The driven wheels of an indoor transport robot need a running surface. Each sits on an aluminium hub with a plain rim 109 mm in diameter and 32 mm wide, whose axle runs 62.5 mm above the floor. A wheel bears about 245 N, turns at up to 230 rpm and passes on 8 N m, with peaks of 24 N m. The robot also turns on the spot, on industrial floors that may carry traces of oil. Two go into each robot, 200 a year.

Grip and traces of oil point to NBR, pressed and cured directly onto the hub in a two-part mould. No screw or groove is needed: 24 N m at a radius of 54.5 mm is 440 N, spread over 110 cm² of bonded rim, or 0.04 MPa.

The axle height fixes the outside at 125 mm, which leaves 8 mm of rubber. Both edges are rounded to 6 mm, so no sharp corner scrubs when the wheel turns on the spot. A flat 20 mm wide stays on the floor. The mould parts at mid-width, and the rounds help the wheel out of both halves.

The part in OpenSCAD (millimetres):

```openscad
// Drive tread.

$fn = 256;

WHEEL_D = 125;
WHEEL_W = 32;
TREAD_T = 8;
ROUND_R = 6;

bore = WHEEL_D - 2 * TREAD_T;
width = WHEEL_W;

// Points of an arc of radius r about c, from angle a0 up to a1.
function arc(c, r, a0, a1, steps = 24) =
    [for (i = [0:steps]) let (a = a0 + (a1 - a0) * i / steps) c + r * [cos(a), sin(a)]];

module tread() {
    x = WHEEL_D / 2 - ROUND_R;
    z = width / 2 - ROUND_R;
    rotate_extrude()
        polygon(concat(
            [[bore / 2, -width / 2]],
            arc([x, -z], ROUND_R, -90, 0),
            arc([x, z], ROUND_R, 0, 90),
            [[bore / 2, width / 2]]
        ));
}

tread();
```
